Design the cover that closes the underside of a small servo used below deck in model yachts. Heights are from the servo's floor and y runs along the case from its centre. The cover meets a case of 20.2 x 40.5 mm at z = 5, whose room is 17.7 x 38 mm with 5.4 mm corner chamfers. Four 2 mm screws on 15 x 35.6 mm clamp it from below; their heads, 4 mm across and 1.05 high, may not stand below the floor. A 17 mm motor at y = -9.6 ends at z = 3, with tags down to 1.7. Between motor and board a partition of the case, centred on y = -0.25 and up to 1.2 mm thick, comes down to z = 5. From y = 0.35 on, a circuit board needs support at z = 8.2, under the case's ledges, which reach in to x = ±7.75 at y = 2 and 11.5. A flat lead leaves the +y end at z = 2.6 through a rubber grommet with a neck 6.5 mm wide and a 6.9 mm inner flange. Yearly need: 20,000.

Posts, recesses and a notch in one thin tray point to injection moulding, and PA6-GF30 stays stiff under four screw heads. Everything draws along one direction.

The floor is 1.2 mm thick, which leaves 0.5 mm under the motor's tags. The corners are recessed by 1.1 mm, so the 1.05 mm heads stay just inside the floor.

A lip 0.85 mm thick and 0.8 mm high locates the cover in the case. It runs only along the board's bay: beside the motor there is just 0.35 mm between can and wall, too little for a lip.

Four posts, 1.3 mm square at the foot, rise to z = 8.2 under the case's ledges, so the board is supported directly opposite the ledges that stop it lifting.

The end wall has a notch 6.2 mm wide, open at the top. The grommet, already threaded on the lead, slides in as the cover goes on and is squeezed by 0.3 mm across its width. A wider pocket behind the wall takes its flange.

CAD program (FreeCAD, mm):

```python
"""Bottom cover."""

import FreeCAD as App
import Part
from FreeCAD import Vector
from math import copysign, pi, radians, tan

LENGTH = 40.5
WIDTH = 20.2
CORNER_R = 1
EDGE_R = 0.2
DRAFT = 0.5
Z_RECESS = 1.1
Z_COVER = 5
SCREW_GRID = (15, 35.6)
RECESS_R = 2.35
WALL = 1.25
INSIDE_R = 0.4
ROOM = (WIDTH - 2 * WALL, LENGTH - 2 * WALL)
ROOM_CHAMFER = 5.4  # leaves a block for each case screw
LIP_T, LIP_H, LIP_PLAY = 0.85, 0.8, 0.1
CLEAR_D = 2.3
PARTITION_Y, PARTITION_T = -0.25, 1.2  # between motor and board
BAY_FRONT = PARTITION_Y + PARTITION_T / 2
LEDGE_X, LEDGE_T, LEDGE_YS = 7.75, 1.1, (2, 11.5)
Z_FLOOR = 1.2
NOTCH_W = 6.2
Z_BOARD = 8.2
GROMMET_FLANGE, GROMMET_LIP = (6.9, 4.8), 1  # behind the wall


def grid(pitch):
    return [(i * pitch[0] / 2, j * pitch[1] / 2) for i in (-1, 1) for j in (-1, 1)]


def rectangle(width, length, at=(0, 0)):
    """Corner points, counterclockwise."""
    x, y = width / 2, length / 2
    return [Vector(at[0] + i * x, at[1] + j * y, 0) for i, j in ((1, -1), (1, 1), (-1, 1), (-1, -1))]


def octagon(inset=0, corner=ROOM_CHAMFER):
    """The room inside the case, drawn in by inset; counterclockwise from the lower right."""
    x, y = ROOM[0] / 2 - inset, ROOM[1] / 2 - inset
    c = corner - 2 * inset * tan(pi / 8) / 2 ** 0.5
    right = [(x - c, -y), (x, c - y), (x, y - c), (x - c, y)]
    return [Vector(a, b, 0) for a, b in right] + [Vector(-a, b, 0) for a, b in reversed(right)]


def corners(points):
    """Each point with the directions to the points before and after it."""
    before, after = points[-1:] + points[:-1], points[1:] + points[:1]
    return [(p, (a - p).normalize(), (b - p).normalize()) for a, p, b in zip(before, points, after)]


def outline(points, z, inset=0, radius=0):
    """A closed wire at z, drawn in by inset; radius rounds the corners of a rectangle."""
    points = [p + (u + v) * (inset / v.cross(u).z) + Vector(0, 0, z) for p, u, v in corners(points)]
    if not radius:
        return Part.makePolygon(points + points[:1])
    arcs = []
    for p, u, v in corners(points):
        middle = p + (u + v) * (radius * (1 - 0.5 ** 0.5))
        arcs.append((p + u * radius, middle, p + v * radius))
    edges = []
    for arc, following in zip(arcs, arcs[1:] + arcs[:1]):
        edges.append(Part.Arc(*arc).toShape())
        edges.append(Part.LineSegment(arc[2], following[0]).toShape())
    return Part.Wire(edges)


def drafted(points, z0, z1, edge=0, angle=DRAFT, radius=0):
    """A moulded prism that narrows from z0 toward z1, with its far edge rounded."""
    inset = abs(z1 - z0) * tan(radians(angle))
    near = outline(points, z0, 0, radius)
    far = outline(points, z1, inset, radius - inset if radius else 0)
    prism = Part.makeLoft([near, far], True, True)
    if edge:
        prism = prism.makeFillet(edge, [e for e in prism.Edges if abs(e.CenterOfMass.z - z1) < 1e-4])
    return prism


def peg(at, d, z0, z1, angle=DRAFT):
    """A round core pin, d across at z0, that narrows down to z1."""
    r = d / 2
    tip = r - (z0 - z1) * tan(radians(angle))
    return Part.makeCone(tip, r, z0 - z1, Vector(at[0], at[1], z1))


def grommet_notch():
    """Through the bottom cover's end wall, with room behind it for the grommet's flange."""
    notch = drafted(rectangle(NOTCH_W, WALL + 0.4, (0, LENGTH / 2 - WALL / 2)), Z_COVER, Z_FLOOR)
    flange = drafted(rectangle(GROMMET_FLANGE[0] + 0.2, 2 * GROMMET_LIP, (0, ROOM[1] / 2 - GROMMET_LIP)), Z_COVER, Z_FLOOR)
    return notch.fuse(flange).removeSplitter()


def band(points, y0, y1):
    """The part of an outline between two y."""
    for y, side in ((y0, 1), (y1, -1)):
        kept = []
        for a, b in zip(points, points[1:] + points[:1]):
            if side * (a.y - y) >= 0:
                kept.append(a)
            if (a.y - y) * (b.y - y) < 0:
                kept.append(a + (b - a) * ((y - a.y) / (b.y - a.y)))
        points = kept
    return points


z_step = Z_RECESS + Z_FLOOR
lip_front, lip_back = BAY_FRONT, ROOM[1] / 2 - 1.6
p = drafted(rectangle(WIDTH, LENGTH), Z_COVER, Z_RECESS, 0.9, radius=CORNER_R)

# sole, recessed at the corners for the screw heads
sole = drafted(rectangle(WIDTH, LENGTH), Z_COVER, 0, EDGE_R)
for x, y in grid(SCREW_GRID):
    corner = (x + copysign(RECESS_R, x), y + copysign(RECESS_R, y))
    sole = sole.cut(drafted(rectangle(4 * RECESS_R, 4 * RECESS_R, corner), 0, Z_COVER, radius=RECESS_R))
p = p.fuse(sole).removeSplitter()

# everything inside
p = p.cut(drafted(band(octagon(), -LENGTH, lip_front), Z_COVER, z_step))
p = p.cut(drafted(band(octagon(), lip_back, LENGTH), Z_COVER, z_step))
p = p.cut(drafted(octagon(LIP_PLAY + LIP_T), Z_COVER, z_step))
p = p.cut(drafted(octagon(LIP_PLAY + LIP_T + 0.1, ROOM_CHAMFER + 0.8), z_step, Z_FLOOR, INSIDE_R))

# lips that locate it in the board's bay, and posts under the board
outer = band(octagon(LIP_PLAY), lip_front, lip_back)
inner = band(octagon(LIP_PLAY + LIP_T), lip_front, lip_back)
for lip in (outer[:3] + inner[:3][::-1], outer[3:] + inner[3:][::-1]):
    p = p.fuse(drafted(lip, Z_COVER, Z_COVER + LIP_H)).removeSplitter()
for x in (-1, 1):
    for y in LEDGE_YS:
        post = drafted(rectangle(1.3, LEDGE_T + 0.2, (x * (LEDGE_X + 0.25), y)), Z_FLOOR, Z_BOARD)
        p = p.fuse(post).removeSplitter()
p = p.cut(grommet_notch())
for at in grid(SCREW_GRID):
    p = p.cut(peg(at, CLEAR_D, Z_COVER, Z_RECESS))

result = p.removeSplitter()
Part.show(result)
```
